One of a pair of side plates that carry a robot finger and swing it about a pivot.

- Datum: pivot at the origin, fingertip pin at (57, 0) mm.
- The driving gear sector lies against the plate. Its two 4 mm pins are at radius 17 mm, at −41° and −71°.
- A filler bar between the two plates is pinned at (17.9, −26.5) and (41.1, −10.8), also with 4 mm pins.
- The gear case surrounds the pivot at the plate's level. One straight edge of it runs 10.3 mm from the pivot. As the finger swings, that edge's outward normal lies anywhere from 0° to −47°. The edge runs only anticlockwise from the foot of that normal. There the case turns, round a corner of 6 mm radius, into a second edge 6.5 mm from the pivot, whose normal lies 48.5° further clockwise.
- Between sector and the next moving link there is room for 8 mm of thickness.
- Each plate carries 6.7 N m about the pivot at peak grip.
- Kitchen air, wiped down. 240 a year.

The plate can't start at its own pivot, because the case is there. It holds on to the sector's two pins instead and runs on through the bar's two pins to the fingertip, which gives a dog leg. It stays 11.4 mm from the pivot. It comes nearest to the case at the −47° end of the swing, where it clears the rounded corner by 1.7 mm.

I mill it from 4 mm 6061-T6, light and stiff enough for a moving finger. The band is 10 mm wide with round ends, which leaves 3 mm beside each pin. No milling cutter can leave an inside corner sharp, so the dog leg's two, by the lower sector pin and by the bar's first pin, have a radius of 1.5 mm, for a 3 mm cutter.

The weakest place is the lower sector pin. The fingertip force is 6.7 / 0.057 = 118 N, and its lever there is 51.5 mm: 6,060 N mm / 62 mm³ = 97 MPa, about a third of yield.

All five holes are 3.98 mm, a press fit on the 4 mm pins, so that the finger gains no play from its joints to sector and bar.

The model, in build123d:

```python
"""Finger outer link."""

from math import atan2, cos, degrees, hypot, radians, sin
from build123d import *

def polar(r, angle):
    return r * cos(radians(angle)), r * sin(radians(angle))


LINK = 57
KNUCKLE, KNUCKLE_TURN, LINK_R, LINK_T, PIN_D = 32, -56, 5, 4, 4
SECTOR_PIN_R = 17
SECTOR_PIN_TURN = 15
WEB_LENGTH = 28
LINK_CORNER_R = 1.5  # inside corners, for a 3 mm cutter
TIGHT = PIN_D - 0.02
SECTOR_PINS = [polar(SECTOR_PIN_R, KNUCKLE_TURN + k * SECTOR_PIN_TURN) for k in (-1, 1)]
KNEE = polar(KNUCKLE, KNUCKLE_TURN)
WEB_PINS = [KNEE, tuple(Vector(KNEE) + WEB_LENGTH * (Vector(LINK, 0) - Vector(KNEE)).normalized())[:2]]


def bar_sketch(points, holes):
    with BuildSketch() as sketch:
        for a, b in zip(points, points[1:]):
            with Locations(((a[0] + b[0]) / 2, (a[1] + b[1]) / 2)):
                SlotCenterToCenter(hypot(b[0] - a[0], b[1] - a[1]), 2 * LINK_R, rotation=degrees(atan2(b[1] - a[1], b[0] - a[0])))
        # Only the inside corners lie further than LINK_R from every end and bend
        corners = [v for v in sketch.vertices() if min(hypot(v.X - x, v.Y - y) for x, y in points) > LINK_R + 0.01]
        fillet(corners, LINK_CORNER_R)
        with Locations(*holes):
            Circle(TIGHT / 2, mode=Mode.SUBTRACT)
    return sketch.sketch


def outer_link_sketch():
    """The dog leg from the sector to the fingertip; x runs from the pivot to the fingertip's pin."""
    return bar_sketch([SECTOR_PINS[1], SECTOR_PINS[0], KNEE, (LINK, 0)], [*SECTOR_PINS, *WEB_PINS, (LINK, 0)])


sketch = outer_link_sketch()
thickness = LINK_T

with BuildPart() as part:
    extrude(sketch, thickness, dir=(0, 0, 1))

result = part.part
```
